- Holds a top-hat rail off the back wall of a closed mains box, so that three circuit breakers can be reset from outside with the box shut.
- Datum: the wall's face. The outside of the control panel lies 100 mm in front of it.
- Wall: 1.2 mm galvanised steel. The part is spot-welded to it.
- The breakers' noses end 75.5 mm in front of the rail's back. They should stand 1 to 2 mm out of the panel.
- Rail: 35 x 7.5 mm and 125 mm long, with a back 27 mm wide. Two 4.2 mm tapping screws, 113 mm apart, hold it.
- Room, from the rail's middle: 67 mm each way along it and 39 mm across it.
- Load: 0.33 kg of rail and devices, and a finger's push on any breaker.
- Dry, 0 to 40 °C.
- 300 a year.

The height comes first. Flush noses need the rail's back 100 - 75.5 = 24.5 mm off the wall. I make it 26 mm, so they stand 1.5 mm proud.

A hat section does this in one piece with four folds. It is laser-cut from 1.2 mm galvanised sheet, which needs no coating in a dry box. The top is 40 mm wide. Its bends leave 35 mm flat, enough for the rail's 27 mm back.

The section runs the rail's full 125 mm, so a push on any breaker lands over the two upright webs and not on an overhang. The feet turn outward by 16 mm, where spot-welding electrodes reach them.

Two 3.2 mm pilot holes, 113 mm apart, take the tapping screws. The hollow under the top leaves room for their points.

The model, in CadQuery:

```python
"""Breaker bridge. Carries the top-hat rail so far forward that the breakers are reset from outside, with the box shut.

The origin is the middle of the rail's back, with x along the rail and z toward the panel; the wall's face is at z = -26.
"""

import cadquery as cq

SHEET = 1.2  # thickness of the galvanised sheet
PILOT = 3.2
DIN_LENGTH, DIN_SCREW = 125, 56.5
BRIDGE_HEIGHT, BRIDGE_WIDTH, BRIDGE_FOOT = 26, 40, 16  # under the rail; brings the breakers' noses through the panel

side, toe, foot = BRIDGE_WIDTH / 2, BRIDGE_WIDTH / 2 + BRIDGE_FOOT, SHEET - BRIDGE_HEIGHT
inner = side - SHEET

# long edges at the bends, without those at the toes
bends = cq.selectors.BoxSelector((-1, -side - 0.1, -BRIDGE_HEIGHT - 0.1), (1, side + 0.1, 0.1))
inside = cq.selectors.BoxSelector((-1, -side - 0.1, foot - 0.1), (1, side + 0.1, -SHEET + 0.1))

bridge = (
    cq.Workplane("YZ")
    .polyline([
        (toe, foot), (side, foot), (side, 0), (-side, 0), (-side, foot), (-toe, foot),
        (-toe, -BRIDGE_HEIGHT), (-inner, -BRIDGE_HEIGHT), (-inner, -SHEET),
        (inner, -SHEET), (inner, -BRIDGE_HEIGHT), (toe, -BRIDGE_HEIGHT),
    ])
    .close()
    .extrude(DIN_LENGTH / 2, both=True)
    .edges(inside)
    .fillet(SHEET)
    .edges(bends - inside)
    .fillet(2 * SHEET)
    .copyWorkplane(cq.Workplane("XY"))
    .pushPoints([(-DIN_SCREW, 0), (DIN_SCREW, 0)])
    .hole(PILOT, 2 * SHEET)
)

result = bridge
```
